Please design the small gear on a robot's base motor. It drives a 96-tooth spur wheel of module 1.5 with 20° flanks, at 90 mm centres.

Measure from the motor's flange face along the shaft. The shaft is 19 mm in diameter and ends at 35 mm, with an M6 thread in its end. A shoulder stands out to 5 mm. The key is 6 mm wide and 2.5 mm proud. The wheel's teeth lie between 17 and 31 mm. During fitting, the gear is already on the shaft and passes with it through a 44 mm hole.

The motor gives 2.39 N m, and three times that at its peak, in both directions, at up to 3,700 rpm. The gears run in grease in a closed chamber. We can hob and harden teeth but not grind them; 0.08 mm of thinning on each gear is acceptable. 400 a year.

Centres of 90 mm and a 96-tooth wheel leave 24 teeth, with a tip diameter of 39 mm. That passes the 44 mm hole with 2.5 mm all round.

The peak tooth force is 7.17 N m / 0.018 m = 398 N. Constant reversing calls for hard flanks, so the gear is 16MnCr5, hobbed and case hardened; only the bore is ground afterwards. The teeth are thinned by 0.08 mm to make up for the missing flank grinding.

They run from 15.5 to 35.5 mm and overlap the wheel at both ends, so small errors in height don't matter. Behind them a 30 mm hub reaches back to the shaft's shoulder. It lies below the 32.25 mm root circle, so the hob runs out freely.

The gear ends 0.5 mm beyond the shaft, so a washer and screw clamp the gear and not the shaft. The keyway is broached right through.

CAD program (CadQuery, mm):

```python
"""J1 pinion."""

import math
import cadquery as cq

LEAD = 0.5  # lead-in chamfer of seats and spigots

# the servo's shaft and its key
SHAFT, SHAFT_L = 19, 35
KEY_WIDTH, KEY_PROUD = 6, 2.5  # DIN 6885 A
SHAFT_COLLAR = 5  # the shaft's shoulder stands this far out of the flange
KEYWAY_ROOM = 0.3

MODULE, TEETH, WIDTH = 1.5, 24, 20
BACKLASH = 0.08  # each tooth is thinned by this: the flanks stay as hobbed and hardened, for want of a gear grinder
HUB = 30  # diameter

PINION_END = SHAFT_L + 0.5
PINION_START = PINION_END - WIDTH
LENGTH = PINION_END - SHAFT_COLLAR


def polar(radius, angle):
    return radius * math.cos(math.radians(angle)), radius * math.sin(math.radians(angle))


def flank_angle(radius):
    """Half the angle of an involute tooth of 20 degrees at that radius."""
    involute = lambda angle: math.tan(angle) - angle
    base = MODULE * TEETH / 2 * math.cos(math.radians(20))
    return math.degrees(
        (math.pi / 2 - BACKLASH / MODULE) / TEETH
        + involute(math.radians(20))
        - involute(math.acos(min(base / radius, 1)))
    )


def tooth_gap():
    """The gap between two teeth, centred on +X."""
    pitch = MODULE * TEETH / 2
    root, beyond = pitch - 1.25 * MODULE, pitch + 1.2 * MODULE
    start = max(pitch * math.cos(math.radians(20)), root + 0.1)
    left, right = (
        [polar(r, side * (180 / TEETH - flank_angle(r))) for r in (root, start, (start + beyond) / 2, beyond)]
        for side in (1, -1)
    )
    return (
        cq.Workplane("XY", origin=(0, 0, PINION_START))
        .moveTo(*left[0])
        .lineTo(*left[1])
        .threePointArc(left[2], left[3])
        .lineTo(*right[3])
        .threePointArc(right[2], right[1])
        .lineTo(*right[0])
        .close()
        .extrude(WIDTH)
    )


hub = cq.Workplane("XY", origin=(0, 0, SHAFT_COLLAR)).circle(HUB / 2).extrude(PINION_START - SHAFT_COLLAR)
bore = cq.Workplane("XY", origin=(0, 0, SHAFT_COLLAR)).circle(SHAFT / 2).extrude(LENGTH)
keyway = cq.Workplane("XY", origin=(0, 0, SHAFT_COLLAR)).box(
    SHAFT / 2 + KEY_PROUD + KEYWAY_ROOM, KEY_WIDTH, LENGTH, centered=(False, True, False)
)

pinion = (
    cq.Workplane("XY", origin=(0, 0, PINION_START))
    .circle(MODULE * (TEETH + 2) / 2)
    .extrude(WIDTH)
    .faces("<Z")
    .edges()
    .chamfer(LEAD)
    .union(hub)
    .cut(bore)
    .faces("<Z or >Z")
    .edges()
    .chamfer(LEAD)
    .cut(keyway)
)

# a tooth stands on +X
gap = tooth_gap()
for k in range(TEETH):
    pinion = pinion.cut(gap.rotate((0, 0, 0), (0, 0, 1), (k + 0.5) * 360 / TEETH))

result = pinion
```
